Two of these cross members tie the splayed legs of a washing drone and carry its spray unit; at 300 drones, that is 600 a year. From the middle of the rail, each end enters a fitting on a leg: a 16.1 mm bore, open at 155.8 mm and closed at 177.8 mm, with an M3 bolt across it at 165.8 mm. Two clamps with 16.05 mm bores grip the rail 41.5 mm either side of the middle, and must be able to slide on from one end. Through them the more heavily loaded rail carries about 65 N of hose and spray unit, plus snatches and landing knocks. The jet, 15 L/min at 200 bar, pushes back with about 50 N, 76 mm above the rails; at its worst tilt that adds 34 N downward and 22 N backward on this rail. Water and detergent run over it.

A plain round tube slides through the clamps and into both fittings, so nothing has to be welded or formed. I saw 16 x 1.5 mm tube in 6061 and anodise it against detergent. Stock tube can run 0.1 mm over size and would jam in the 16.05 mm clamps, so I order it at 15.9 to 16.0 mm across, which leaves room for the anodising.

With the jet on, 99 N downward and 22 N backward make 101 N. Half of that at each clamp, 114 mm from the fitting's mouth, gives 5.8 N m. On a section modulus of 227 mm³ that is 25 MPa, which leaves plenty for snatches and knocks.

The length is 355 mm. That stops 0.3 mm short of each bore's end, so sawing scatter can't hold the legs apart, and leaves nearly 22 mm engaged. Two 3.4 mm cross holes, 331.6 mm apart, take the bolts. They are drilled in one jig, so that they lie in one plane and the legs stand true.

The part in OpenSCAD (millimetres):

```openscad
// Rail, along z from one end; its middle lies at z = 177.5.

$fn = 96;

CLEAR_M3 = 3.4;
SPLAY = 21;
LEG_X = 82;
RAIL_D = 16;
GEAR_WALL = 1.5;
RAIL_AT = 312;
RAIL_L = 355;
RAIL_BOLT = 28;

RAIL_BOLT_X = LEG_X + RAIL_AT * sin(SPLAY) - RAIL_BOLT;

module tube(d, wall, length) {
    linear_extrude(length)
        difference() {
            circle(d = d);
            circle(d = d - 2 * wall);
        }
}

difference() {
    tube(RAIL_D, GEAR_WALL, RAIL_L);
    for (side = [-1, 1])
        translate([0, 0, RAIL_L / 2 + side * RAIL_BOLT_X])
            rotate([90, 0, 0])
                cylinder(d = CLEAR_M3, h = 2 * RAIL_D, center = true);
}
```
